- Job: the axle on which a suspension arm of a 1,000 kg warehouse robot rocks a few degrees each way.
- All positions are from the middle of the axle. The arm has two flanged sintered bronze bushes of 25 mm bore, which together reach 28 mm to each side.
- The chassis has a pad on each side, starting 28.2 mm out. A flat-bottomed groove 25 mm wide runs across both pads to 59 mm out, with its floor 10 mm below the axle's centre line.
- Each pad has an M10 thread, 42 mm out, pointing straight down.
- Worst load: 5.7 kN upward from the arm, away from the pads, in a hard stop.
- The arm that bears it stands on a drive wheel, 250 mm behind the axle and 62 mm toward the robot's outside, and on a caster, 132 mm ahead of the axle and 88 mm toward the robot's middle.
- The axle must not turn in the chassis, and it goes in from above with the arm already on it.
- Yearly need: 3,200.

The load lifts the pin off its pads, so the two M10 screws carry it. They pass straight through the pin.

They don't share it evenly. The caster takes 5.7 × 250 / 382 = 3.73 kN and the wheel 1.97 kN, which tilts the arm with 3.73 × 88 − 1.97 × 62 = 206 N m. Over the 84 mm between the screws that shifts 2.45 kN, so the inner screw holds 5.3 kN and the outer one 0.4 kN. The wheel's braking shifts a little more, so I count all 5.7 kN on the inner screw.

I turn it from 42CrMo4, bought quenched and tempered, to 24.96 mm diameter and 110 mm length. From 28 mm out, each end is milled flat above and below to 20 mm thick. The lower flat sits on the groove's floor and stops the pin turning; the upper one seats the screw's head. A 10.5 mm cross hole at 42 mm takes each screw. The middle stays round for the bushes.

Bending is greatest at the inner bush. Its push centres about 15.5 mm out, so the moment is 5,700 × (42 − 15.5) = 151 N m, or about 99 MPa in the round section. The bushes' bore sets the diameter, not strength. Chamfers of 1 mm help the ends into the bushes, and the round flanks beside the lower flat lead the pin down into the groove.

The model, in CadQuery:

```python
"""Pivot pin about the axle's middle. Z runs along the axle; X is up and down, so the flats face along X."""

import cadquery as cq

PIVOT_D = 25
PIVOT_BOSS_W = 50
PIVOT_FLAT = 10
PIVOT_SPAN = 42
PIVOT_LENGTH = 110
PIVOT_BUSH = (PIVOT_D, 32, 25, 39, 3)
CLEAR = {3: 3.4, 4: 4.5, 5: 5.5, 6: 6.6, 8: 9, 10: 11, 12: 12.5}

PIVOT_GAP = PIVOT_BOSS_W + 2 * PIVOT_BUSH[4] + 0.4
PIVOT_FLAT_FROM = PIVOT_GAP / 2 - 0.2

pin = (
    cq.Workplane("XY")
    .circle(PIVOT_D / 2 - 0.02)
    .extrude(PIVOT_LENGTH / 2, both=True)
    .faces("<Z or >Z")
    .edges()
    .chamfer(1)
)

flats = (
    cq.Workplane("XY")
    .workplane(offset=PIVOT_FLAT_FROM)
    .pushPoints([(side * (PIVOT_FLAT + 5), 0) for side in (1, -1)])
    .rect(10, 30)
    .extrude(40)
)
pin = pin.cut(flats).cut(flats.mirror("XY"))

holes = (
    cq.Workplane("YZ")
    .pushPoints([(0, way * PIVOT_SPAN) for way in (1, -1)])
    .circle((CLEAR[10] - 0.5) / 2)
    .extrude(PIVOT_FLAT + 1, both=True)
)

result = pin.cut(holes)
```
